A six-axis welding robot, built 1,000 times a year, needs a foot that joins its vertical-axis reducer to a 450 mm square pedestal with four M16 threads on a 290 mm square. The reducer's fixed face lies 268 mm above the pedestal and has a 190 mm spigot and twelve M12 threads on a 156 mm circle; below it hangs a cable tube with a 106 mm flange, and old grease leaves it by a 6 mm hole 78 mm behind the axis. The joint brings 3,000 N m of overturning and 2,450 N m of twist, which a 28 mm stop post 156 mm in front of the axis must also take, while cables enter through a 224 × 178 mm panel at the back, 198.5 mm from the axis and 26 to 204 mm up, sealed to IP54 and held by eight M5 screws 10 mm inside its edge. The base's own earth wire ends behind this panel, under an M6 screw.

The part is a large hollow block with heavy load and no need to be light, so I choose cast iron, sand cast and milled. A core open at the bottom leaves walls of about 14 mm and lets the twelve M12 screws go in from inside.

The body runs from a rounded square at the foot to nearly a circle under the reducer. The foot is 343 mm square and 24 mm thick. Overturning puts about 3,000/0.29/2 = 5.2 kN on each floor bolt.

The roof is 24 mm thick under the reducer, with a 4 mm deep spigot recess and a 116 mm hole that clears the tube's flange. The stop sees 2,450/0.156 = 15.7 kN, so its post sits 20 mm deep in a boss that runs down to the foot.

The rear window is 184 × 138 mm and leaves a 20 mm rim for the panel's gasket. Two crossing 6 mm holes lead the grease to an M10x1 plug at the back.

The part in FreeCAD (millimetres):

```python
"""Base."""

import math
import FreeCAD as App
import Part
from FreeCAD import Vector

STOCK, DRAFT, LEAD_IN = 3, 1.5, 0.5  # machining stock, degrees of draft, chamfer
PITCH = {3: 0.5, 4: 0.7, 5: 0.8, 6: 1, 8: 1.25, 10: 1.5, 12: 1.75, 16: 2}
CLEARANCE = {3: 3.4, 4: 4.5, 5: 5.5, 6: 6.6, 8: 9, 10: 11, 12: 13.5, 16: 18}
UP = App.Placement()
ALONG = App.Placement(Vector(0, 0, 0), App.Rotation(Vector(1, 1, 1), 120))  # x along Y, y along Z, normal +X


def sign(value):
    return 1 if value > 0 else -1


def polar(r, degrees, at=(0, 0)):
    return at[0] + r * math.cos(math.radians(degrees)), at[1] + r * math.sin(math.radians(degrees))


def bolt_circle(d, count, start=0, at=(0, 0)):
    return tuple(polar(d / 2, start + 360 * k / count, at) for k in range(count))


def grid(us, vs):
    return tuple((u, v) for u in us for v in vs)


def oblong(u0, u1, v0, v1, r, level=0):
    """The wire of a rectangle with rounded corners, at a level."""
    k = r * (1 - math.sqrt(0.5))
    arcs = [
        (Vector(u0, v0 + r, level), Vector(u0 + k, v0 + k, level), Vector(u0 + r, v0, level)),
        (Vector(u1 - r, v0, level), Vector(u1 - k, v0 + k, level), Vector(u1, v0 + r, level)),
        (Vector(u1, v1 - r, level), Vector(u1 - k, v1 - k, level), Vector(u1 - r, v1, level)),
        (Vector(u0 + r, v1, level), Vector(u0 + k, v1 - k, level), Vector(u0, v1 - r, level)),
    ]
    edges = []
    for arc, following in zip(arcs, arcs[1:] + arcs[:1]):
        edges.append(Part.Arc(*arc).toShape())
        edges.append(Part.LineSegment(arc[2], following[0]).toShape())
    return Part.Wire(edges)


def prism(plane, corners, start, end):
    solid = Part.Face(oblong(*corners, start)).extrude(Vector(0, 0, end - start))
    return solid.transformed(plane.toMatrix())


def drafted(u0, u1, v0, v1, r, start, end):
    """A cast block along z that narrows away from its start."""
    by = (end - start) * math.tan(math.radians(DRAFT))
    return Part.makeLoft([oblong(u0, u1, v0, v1, r, start),
                          oblong(u0 + by, u1 - by, v0 + by, v1 - by, r - by, end)], True, True)


def bore(d, top, floor, at=(0, 0), lead=0):
    """A round seat from the level top down to floor, with a lead-in at its mouth."""
    mouth, down = Vector(at[0], at[1], top), Vector(0, 0, -1)
    tool = Part.makeCylinder(d / 2, top - floor, mouth, down)
    if lead:
        tool = tool.fuse(Part.makeCone(d / 2 + lead, d / 2, lead, mouth, down)).removeSplitter()
    return tool


def drilled(plane, spots, d, top, floor, thread=0, pitch=0):
    """Holes of diameter d at spots; tapped ones have thread mm of thread."""
    axis = Vector(0, 0, sign(floor - top))
    drill = round(d - pitch + 0.001, 1)
    parts = [Part.makeCone(drill / 2, 0, 0.18 * drill, Vector(0, 0, floor), axis)]
    if thread:
        parts.append(Part.makeCylinder(d / 2, thread, Vector(0, 0, top), axis))
    tool = Part.makeCylinder(drill / 2, abs(top - floor), Vector(0, 0, top), axis).fuse(parts).removeSplitter()
    tool.rotate(Vector(0, 0, 0), Vector(0, 0, 1), 7)  # keeps the seams of crossing holes apart
    return [tool.translated(Vector(u, v, 0)).transformed(plane.toMatrix()) for u, v in spots]


def tapped(plane, size, length, spots, seat, joint):
    """Tapped holes for like screws: the heads bear at the level seat, the tapped piece begins at joint."""
    pitch = PITCH[size]
    thread = round(length - abs(seat - joint) + 2 * pitch, 1)
    floor = joint - sign(seat - joint) * (thread + 2 * pitch)
    return drilled(plane, spots, size, joint, floor, thread, pitch)


def plug_hole(plane, spot, top, floor, thread=12):
    """For a DIN 906 M10x1 lubricant plug."""
    return drilled(plane, (spot,), 10, top, floor, thread, 1)


J1_OUTPUT_D = 190
FOOT, FOOT_T, FLOOR_HOLES, BASE_WALL = 343, 24, 290, 13
BASE_ROOF, BASE_TOP, BASE_HOLE = 244, 272, 116
PANEL_X, PANEL_T, PANEL_Y, PANEL_Z, PANEL_RIM = -200, 5, 112, (26, 204), 20
J1_CARRIER_Z = 268
J1_DRAIN_X, J1_DRAIN_Z, J1_DRAIN_D, J1_DRAIN_MOUTH, J1_DRAIN_SEAL = -78, 250, 6, -126.5, (10, 1.5)
J1_DRAIN = (J1_DRAIN_X, 0)
STOP_D = 28
STOP_SPIGOT = 20
J1_STOP_R = 156
BASE_BOLTS = bolt_circle(156, 12, 15)
PANEL_GASKET, PANEL_SQUEEZE = 2, 0.5  # thick enough for the cored face that it lies on
PANEL_FACE = PANEL_X - PANEL_T
PANEL_SEAT = PANEL_X + PANEL_GASKET - PANEL_SQUEEZE
PANEL_SCREWS = (5, 16, grid((10 - PANEL_Y, 0, PANEL_Y - 10), (PANEL_Z[0] + 10, PANEL_Z[1] - 10)) + grid((10 - PANEL_Y, PANEL_Y - 10), (sum(PANEL_Z) / 2,)),
                PANEL_FACE, PANEL_SEAT)
EARTH_LUG_X, EARTH_LUG_AT = -188, (78, 170)  # the base's own earth terminal, on an unpainted lug behind the panel
BASE_EARTH_SCREW = (6, 12, (EARTH_LUG_AT,), EARTH_LUG_X - 1, EARTH_LUG_X)
STOP_SCREW_SEAT, STOP_THREAD = 31, 14
BASE_STOP = (J1_STOP_R, 0)
STOP_SCREW = (8, STOP_SCREW_SEAT + STOP_SPIGOT + STOP_THREAD, (BASE_STOP,), BASE_TOP + STOP_SCREW_SEAT, BASE_TOP - STOP_SPIGOT)


def base_skin():
    half = FOOT / 2
    skin = Part.makeLoft([oblong(-a, a, -a, a, r, z) for z, a, r in ((10, 160, 112), (BASE_TOP - 12, 124, 120))], True, True)
    foot = drafted(-half, half, -half, half, 26, -STOCK, FOOT_T)
    foot = foot.makeFillet(4, [e for e in foot.Edges if abs(e.CenterOfMass.z - FOOT_T) < 0.01])
    skin = skin.fuse(foot).removeSplitter()
    root = [e for e in skin.Edges if abs(e.CenterOfMass.z - FOOT_T) < 0.01
            and all(max(abs(v.X), abs(v.Y)) < 159 for v in e.Vertexes)]
    skin = skin.makeFillet(6, root)

    # frame of the panel
    y, z0, z1 = PANEL_Y + 10, -STOCK, PANEL_Z[1] + 8
    by = (z1 - z0) * math.tan(math.radians(DRAFT))
    section = Part.makePolygon([Vector(PANEL_SEAT, -y, z0), Vector(PANEL_SEAT, y, z0),
                                Vector(PANEL_SEAT, y - by, z1), Vector(PANEL_SEAT, by - y, z1),
                                Vector(PANEL_SEAT, -y, z0)])
    frame = Part.Face(section).extrude(Vector(-60 - PANEL_SEAT, 0, 0))
    frame = frame.makeFillet(3, [e for e in frame.Edges if abs(e.CenterOfMass.z - z1) < 0.01 and abs(e.CenterOfMass.y) > 1])

    rim = Part.makeCone(109, 108, BASE_TOP + STOCK - BASE_ROOF, Vector(0, 0, BASE_ROOF))
    boss = drafted(90, J1_STOP_R + 30, -34, 34, 26, -STOCK, BASE_TOP + STOCK)  # boss of the stop
    for part in (frame, rim, boss):
        skin = skin.fuse(part).removeSplitter()
    return skin


PANEL_WINDOW = (PANEL_RIM - PANEL_Y, PANEL_Y - PANEL_RIM, PANEL_Z[0] + PANEL_RIM, PANEL_Z[1] - PANEL_RIM, 8)
FLOOR_SPOTS = grid((-FLOOR_HOLES / 2, FLOOR_HOLES / 2), (-FLOOR_HOLES / 2, FLOOR_HOLES / 2))  # four M16 anchors
LOCATING_HOLES, DATUM_X = grid((-112, 112), (-157, 157)), 170


def base_cuts():
    return [
        Part.makeBox(430, 380, 10, Vector(-225, -190, -10)),
        prism(UP, (DATUM_X, DATUM_X + 24, 40, 130, 10), -5, FOOT_T + 1),
        bore(180, BASE_ROOF, BASE_ROOF - 5),
        *drilled(UP, LOCATING_HOLES, 8, 0, FOOT_T + 1),
        Part.makeBox(340, 280, 10, Vector(-140, -140, BASE_TOP)),
        bore(J1_OUTPUT_D, BASE_TOP, J1_CARRIER_Z, lead=LEAD_IN),
        bore(BASE_HOLE, J1_CARRIER_Z, BASE_ROOF - 1),
        *drilled(UP, FLOOR_SPOTS, CLEARANCE[16], 0, FOOT_T + 1),
        *drilled(UP, BASE_BOLTS, CLEARANCE[12], J1_CARRIER_Z, BASE_ROOF),
        bore(STOP_D, BASE_TOP, BASE_TOP - STOP_SPIGOT, BASE_STOP, LEAD_IN),
        *tapped(UP, *STOP_SCREW),
        bore(J1_DRAIN_SEAL[0] + 2 * J1_DRAIN_SEAL[1], J1_CARRIER_Z, J1_CARRIER_Z - 0.8 * J1_DRAIN_SEAL[1], J1_DRAIN),
        *drilled(UP, (J1_DRAIN,), J1_DRAIN_D, J1_CARRIER_Z, J1_DRAIN_Z - 2),
        *tapped(ALONG, *PANEL_SCREWS),
        *tapped(ALONG, *BASE_EARTH_SCREW),
        *plug_hole(ALONG, (0, J1_DRAIN_Z), J1_DRAIN_MOUTH, J1_DRAIN_MOUTH + 17, 13),
        *drilled(ALONG, ((0, J1_DRAIN_Z),), J1_DRAIN_D, J1_DRAIN_MOUTH, J1_DRAIN_X + 4),
    ]


def base_room():
    y, z = EARTH_LUG_AT
    top = BASE_ROOF - STOCK
    room = Part.makeLoft([oblong(BASE_WALL - a, a - BASE_WALL, BASE_WALL - a, a - BASE_WALL, r - BASE_WALL, level)
                          for level, a, r in ((-10, 162, 112), (top, 126, 119))], True, True)
    room = room.makeFillet(10, [e for e in room.Edges if abs(e.CenterOfMass.z - top) < 0.01])
    room = room.fuse(prism(ALONG, PANEL_WINDOW, PANEL_X - 20, -40)).removeSplitter()
    room = room.cut(prism(ALONG, (y - 10, y + 30, z - 10, z + 30, 9), EARTH_LUG_X, EARTH_LUG_X + 22))
    hole = Part.makeCylinder(BASE_HOLE / 2 - STOCK, BASE_TOP - BASE_ROOF + 20, Vector(0, 0, BASE_ROOF - 10))
    return room.fuse(hole).removeSplitter()


base = base_skin().cut(base_room())
base = base.cut(base_cuts()).removeSplitter()

result = base
Part.show(result)
```
